At the end of each drone arm, one motor sits above the tube and one below. You're designing the piece that holds a motor to the tube: eight per aircraft, 240,000 a year.

Datum is where the rotor axis crosses the tube's axis, with z toward the motor and x along the arm. The carbon tube is 50 mm outside with a 2 mm wall. It isn't square to the rotor axis: it drops 5° toward +x. It has a 5.5 mm hole facing each motor, 24 mm from the datum, on opposite sides of it along the arm.

The motor's four feet sit at z = 32 and take M5 screws at x = ±52, y = ±33. The head of its axle, 32 mm across, stands 3 mm below the feet. A cover is held by M4 screws at y = ±36, z = 25.

The pair of motors lifts with up to 400 N, and one motor can twist with 15 N m. Wash, vibration, pesticide.

At 240,000 a year one die serves both positions. The piece is half of a clamp, and its partner is the same casting turned over.

- Of the four clamp screw places at x = ±33, y = ±32, two are plain 5.5 mm holes and two are tapped M5. Turned over, each plain hole meets a thread, so no nuts are needed.
- The saddle is cast at 5° to the motor's face, which sets the motor square to the rotor axis without wedges.
- Each half stops 0.75 mm short of the middle. The 1.5 mm gap lets the screws squeeze the tube.
- A cast peg enters the tube's 5.5 mm hole, so the pod can neither turn nor slide if the grip slackens.
- The top is a 3.5 mm plate with 11 mm deep bosses under the motor screws. The inside is hollowed, which saves weight at the arm's end.
- A centre hole clears the axle's head, and two side lugs take the cover's M4 threads.

A380 is die cast, drilled and tapped in a jig, and powder coated.

The model, in CadQuery:

```python
"""Motor mount."""

import cadquery as cq

DRAFT = 1
CLEAR = {2.9: 3.2, 3: 3.4, 3.5: 3.9, 4: 4.5, 5: 5.5}
POD_LEAN = 5
TUBE_D = 50
MOUNT_TOP, MOUNT_GAP, MOUNT_SIDE, KEY_X = 32, 0.75, 36, 24
MOUNT_SCREWS, MOUNT_SEATS, MOTOR_SCREWS, MOUNT_BOSS = (33, 32), (12, 16), (52, 33), 11
GUARD_SCREW_Z = 25


def four(x, y):
    return [(x, y), (x, -y), (-x, y), (-x, -y)]


def level(z):
    return cq.Workplane("XY", origin=(0, 0, z))


def pegs(d, places, start, end, draft=0):
    """Round pegs between two levels; draft narrows them toward the end."""
    return level(start).pushPoints(places).circle(d / 2).extrude(end - start, taper=draft)


def motor_mount_casting():
    x, y = MOTOR_SCREWS
    floor = MOUNT_TOP - 3.5
    quarter = [(x + 6.5, y + 6.5), (27, y + 6.5), (22, 31)]
    half = quarter + [(-a, b) for a, b in quarter[::-1]]
    corners = half + [(-a, -b) for a, b in half]
    plate = (
        cq.Sketch()
        .polygon(corners + corners[:1])
        .vertices(cq.selectors.BoxSelector((-23, -32, -1), (23, 32, 1)))
        .fillet(3)
        .reset()
        .vertices(">Y or <Y")
        .fillet(6)
    )
    block = cq.Sketch().rect(86, 60).vertices().fillet(4)
    middle = cq.Sketch().rect(44, 53).vertices().fillet(3)
    ends = cq.Sketch().push([(32, 0), (-32, 0)]).rect(12, 48).reset().vertices().fillet(2)
    guard_y = (28 + MOUNT_SIDE) / 2
    guards = (
        cq.Sketch()
        .push([(0, -guard_y), (0, guard_y)])
        .rect(8, MOUNT_SIDE - 28)
        .reset()
        .vertices()
        .fillet(1)
    )
    below = (
        cq.Workplane("XY")
        .box(200, 200, 100, centered=(True, True, False))
        .translate((0, 0, MOUNT_GAP - 100))
        .rotate((0, 0, 0), (0, 1, 0), POD_LEAN)
    )
    tube = (
        cq.Workplane("YZ")
        .circle(TUBE_D / 2)
        .extrude(70, both=True)
        .rotate((0, 0, 0), (0, 1, 0), POD_LEAN)
    )
    return (
        level(MOUNT_TOP)
        .placeSketch(plate)
        .extrude(floor - MOUNT_TOP, taper=3)
        .union(level(MOUNT_TOP).placeSketch(block).extrude(-6 - MOUNT_TOP, taper=DRAFT))
        .cut(level(-6).placeSketch(middle).extrude(floor + 6, taper=1.5))
        .cut(level(-6).placeSketch(ends).extrude(floor + 6, taper=1.5))
        .union(pegs(13.8, four(*MOUNT_SCREWS), MOUNT_TOP, -6, DRAFT))
        .union(pegs(11, four(x, y), floor, MOUNT_TOP - MOUNT_BOSS, 2))
        .union(level(MOUNT_TOP).placeSketch(guards).extrude(GUARD_SCREW_Z - 4 - MOUNT_TOP, taper=DRAFT))
        .cut(below)
        .cut(tube)
        .union(pegs(5.2, [(KEY_X, 0)], floor, 20, 2))
        .cut(pegs(32.6, [(0, 0)], floor, MOUNT_TOP, 3))
        .cut(pegs(10.3, four(*MOUNT_SCREWS)[:2], MOUNT_TOP, MOUNT_SEATS[0], 1))
        .cut(pegs(8, four(*MOUNT_SCREWS)[2:], MOUNT_TOP, MOUNT_SEATS[1], 2))
        .cut(pegs(3.8, four(*MOUNT_SCREWS), -4, MOUNT_SEATS[1], 1.5))
        .cut(pegs(3.8, four(x, y), MOUNT_TOP - MOUNT_BOSS, MOUNT_TOP, 2))
    )


mount = (
    motor_mount_casting()
    .cut(pegs(CLEAR[5], four(*MOUNT_SCREWS)[:2], -10, MOUNT_TOP))
    .cut(pegs(5, four(*MOUNT_SCREWS)[2:] + four(*MOTOR_SCREWS), -10, MOUNT_TOP))
    .cut(cq.Workplane("XZ").center(0, GUARD_SCREW_Z).circle(4 / 2).extrude(MOUNT_SIDE, both=True))
)

result = mount
```
